Behind the robot's tail panel sit its fuses and main breaker. Cover them so that a technician gets at the fuses with a screwdriver, while the breaker can be switched at any time without opening anything.

All positions are from the middle of the panel's opening, which is 190 wide and 100 high. Around it the panel has M4 threads at ±105 across and ±55 up. The breaker's nose is 36 wide and 46 high, centred 45 mm to one side. Its front stands 2 mm outside the panel's face, and the lever 9 mm further. Two sensors with 16 mm heads sit level with the middle, 125 mm to either side.

There is no load beyond handling, but hands meet the edges often. Dust should have little way in. Build quantity is 60 a year.

A flat plate is all this needs. I take 2 mm 5052-H32, so its face comes flush with the breaker's nose and only the lever stands out. It is laser cut, tumbled because hands meet its edges, and powder coated white.

The plate is 230 × 130 with 8 mm corners. It overlaps the opening by 20 mm at the sides and 15 above and below, which covers the threads and closes the gap against dust. At the sides it ends 2 mm short of the sensor heads, so it can't grow wider.

The breaker's window is 38 × 48, 1 mm clear all round the nose. That takes up the breaker's play on its mounting and still leaves only a narrow slit. Four 4.5 mm holes take M4 button screws.

CAD program (build123d, mm):

```python
"""Hatch."""

from functools import cache
from build123d import *

SKIN = 2
HATCH_W = 230
HATCH_H = 130
CLEAR = {2: 2.4, 2.5: 2.9, 3: 3.4, 4: 4.5, 5: 5.5, 6: 6.6, 8: 9}  # clearance holes
CUT = Mode.SUBTRACT


def corners(dx, dy, x=0, y=0):
    return [(x + i * dx / 2, y + k * dy / 2) for i in (-1, 1) for k in (-1, 1)]


def rounded(w, h, r, at=(0, 0), plane=Plane.XY):
    with BuildSketch(plane) as sketch:
        with Locations(at):
            RectangleRounded(w, h, r)
    return sketch.sketch


def disc(d, z0, z1, places=((0, 0),), mode=Mode.ADD, on=Location()):
    with Locations(*(on * Pos(*p, (z0 + z1) / 2) for p in places)):
        Cylinder(d / 2, abs(z1 - z0), mode=mode)


def holes(d, z0, z1, places=((0, 0),), on=Location()):
    disc(d, z0, z1, places, CUT, on)


HATCH_SCREWS = corners(HATCH_W - 20, HATCH_H - 20)


@cache
def make_hatch():
    """The main breaker's front stands in its window, so that the lever is worked from outside."""
    (y,), width, _ = MODULES["Main breaker"]
    with BuildPart() as hatch:
        extrude(rounded(HATCH_W, HATCH_H, 8), SKIN)
        extrude(rounded(width + 2, MODULE_NOSE + 2, 1, (y, 0)), SKIN, mode=CUT)
        holes(CLEAR[4], 0, SKIN, HATCH_SCREWS)
    return hatch.part


MODULES = {  # places across the robot (x on this plate), width, height off the mounting rail
    "Contactor": ([-70, -22], 45, 90), "Safety relay": ([30], 22.5, 110), "Edge evaluator": ([60], 22.5, 95), "Network switch": ([110], 44, 95),
    "Main breaker": ([-45], 36, 72), "Fuse block": ([10], 70, 66), "Minus block": ([61], 30, 60),
}
MODULE_NOSE = 46

result = make_hatch()
```
